An exercise glove bends and lifts the index finger by a strip along its back. This part keeps the fingertip against that strip.

- The strip is 21 mm wide and ends in a half round of 10.5 mm radius. Measured back from the centre of that round, it has a 10° crease at 14 mm and a 30° crease at 41 mm, both toward the palm, when the hand rests closed.
- The part is sewn to the strip's edges. It may reach up to 62 mm back from the same centre, where the strip begins to turn into a 50° crease.
- Pads under the strip stand 1.3 mm into the room for the finger.
- The finger is up to 18 mm wide, 19 mm thick at the rear and 15 mm at the tip.
- It must follow the finger from closed to straight, thousands of times, and pull the tip up with about 10 N.
- Sweat and hand washing. Yearly need: 20,000.

A fingertip needs a close fit, yet the underside has to grow longer each time the finger straightens. I use 1 mm stretch cloth, heat-set over a last in the resting curve, so that it is slack-free when closed and has no seam under the fingertip.

Seen along the finger it is a U, 19 mm wide inside. Its inside depth falls from 22 mm at the mouth to 17 mm at the tip; less the 1.3 mm pads, that leaves 20.7 and 15.7 mm for the finger. The front closes in a half round that matches the strip. From mouth to tip the pocket is about 72 mm long, so it holds the finger on both sides of the two creases.

At the 30° crease the underside would pull tightest. One slit, 1 mm wide, crosses it there and opens as the finger straightens. It stops 6 mm short of the sewn edges, so the pocket remains one piece.

The part in build123d (millimetres):

```python
"""Index pocket.

Bellows lie along the strip's outer face, held to it by clips; a section runs from one clip to the next.
The origin is on the bellows' axis at the last ring clip: 17 above the strip's inner face, and 28 back along the strip from the centre of its half round.
x points toward the fingertip, z away from the finger.
"""

import math
from build123d import *

DOWN = (Align.CENTER, Align.CENTER, Align.MAX)
NECK_RUN = 4.5  # straight neck to each side of a clip's middle
SECTIONS = {"root": (10, 31, 4, 0.9), "flat": (10, 34, 4, 0.9), "bent": (30, 34, 4, 0.6), "tight": (50, 34, 4, 0.5), "long": (60, 44, 5, 0.5)}
CLIP_H = 15
CLOTH = 2
STRIP_W = 21
POCKET_T, POCKET_MOUTH, SLIT, SLIT_END = 1, 8, 1, 6  # a pocket's one slit ends so far under the seam
UNDER = CLIP_H + CLOTH  # from a bellows' axis to the inside of the cloth
HINGE_DEPTH = CLIP_H + CLOTH / 2  # a section turns about the crease in its cloth
FINGERS = {
    "index": ((26, 40, 114), 19, 4, -4, ("root", "bent", "tight", "tight", "bent", "root")),
    "middle": ((16, 34, 91), 20, 4, -3, ("bent", "bent", "tight", "tight", "bent", "flat")),
    "ring": ((23, 33, 69), 20, 4, -7, ("bent", "bent", "tight", "tight", "bent", "flat")),
    "little": ((39, 27, 39), 25, 3, -1, ("flat", "long", "long", "bent", "bent")),
}
CUTS = {"Index": (("index",), (23, 22, 20, 18)), "Long": (("middle", "ring"), (23, 22, 20, 18)), "Little": (("little",), (19, 19, 18, 17))}
THUMB_SECTIONS = ("root", "root", "root", "bent", "bent", "bent")


def bend_radius(kind):
    bend, length = SECTIONS[kind][:2]
    return (length - 2 * NECK_RUN) / math.radians(bend)


def on_bend(kind, part):
    """From a clip to a place on the bend of the section that follows it; part runs from 0 to 1."""
    return Pos(NECK_RUN, 0, -bend_radius(kind)) * Rot(0, SECTIONS[kind][0] * part, 0) * Pos(0, 0, bend_radius(kind))


def next_clip(kind):
    return on_bend(kind, 1) * Pos(NECK_RUN, 0, 0)


def half_run(kind):
    """From a clip along the cloth to the crease under the next section."""
    return NECK_RUN + (bend_radius(kind) - HINGE_DEPTH) * math.tan(math.radians(SECTIONS[kind][0] / 2))


def crease(kind):
    """From a clip to that crease: y along it, z toward the middle of the section."""
    return Pos(half_run(kind), 0, -HINGE_DEPTH) * Rot(0, SECTIONS[kind][0] / 2, 0)


KINDS = {name: finger[4] for name, finger in FINGERS.items()} | {"thumb": THUMB_SECTIONS}


def cut_kinds(cut):
    return KINDS[CUTS[cut][0][0]]


def pocket_section(depth, inset=0, above=0):
    """A pocket seen along the finger: its outside, or the room in it."""
    r, low = STRIP_W / 2 - inset, STRIP_W / 2 - depth
    with BuildSketch() as section:
        with BuildLine():
            Polyline((r, low), (r, above), (-r, above), (-r, low))
            ThreePointArc((-r, low), (0, low - r), (r, low))
        make_face()
    return section.sketch


def pocket_rows(cut):
    """Under the back at a pocket's mouth, at its two creases and at its tip, about the last ring clip."""
    before, last = cut_kinds(cut)[-2:]
    first, under = next_clip(before).inverse(), lambda kind: crease(kind) * Pos(0, 0, -CLOTH / 2 / math.cos(math.radians(SECTIONS[kind][0] / 2)))
    return [first * Pos(-POCKET_MOUTH, 0, -UNDER), first * under(before), under(last), next_clip(last) * Pos(0, 0, -UNDER)]


def pocket_body(cut, inset=0, above=0):
    rows, views = pocket_rows(cut), [Plane.YZ * pocket_section(depth, inset, above) for depth in CUTS[cut][1]]
    sections, half, end = [row * view for row, view in zip(rows, views)], rows[-1] * split(views[-1], Plane.XZ), Plane(rows[-1])
    with BuildPart() as body:
        loft(sections, ruled=True)
        revolve(half.faces(), Axis(end.origin, end.z_dir), 180)
        if inset:
            extrude(sections[0], POCKET_MOUTH, dir=-Plane(rows[0]).x_dir)
    return body.part


def pocket_slit(cut):
    return pocket_rows(cut)[1] * Pos(0, 0, -SLIT_END) * Box(SLIT, 2 * STRIP_W, STRIP_W, align=DOWN)


cut = "Index"

outside, room, slit = pocket_body(cut), pocket_body(cut, POCKET_T, 1), pocket_slit(cut)
with BuildPart() as pocket:
    add(outside)
    add([room, slit], mode=Mode.SUBTRACT)

result = pocket.part
```
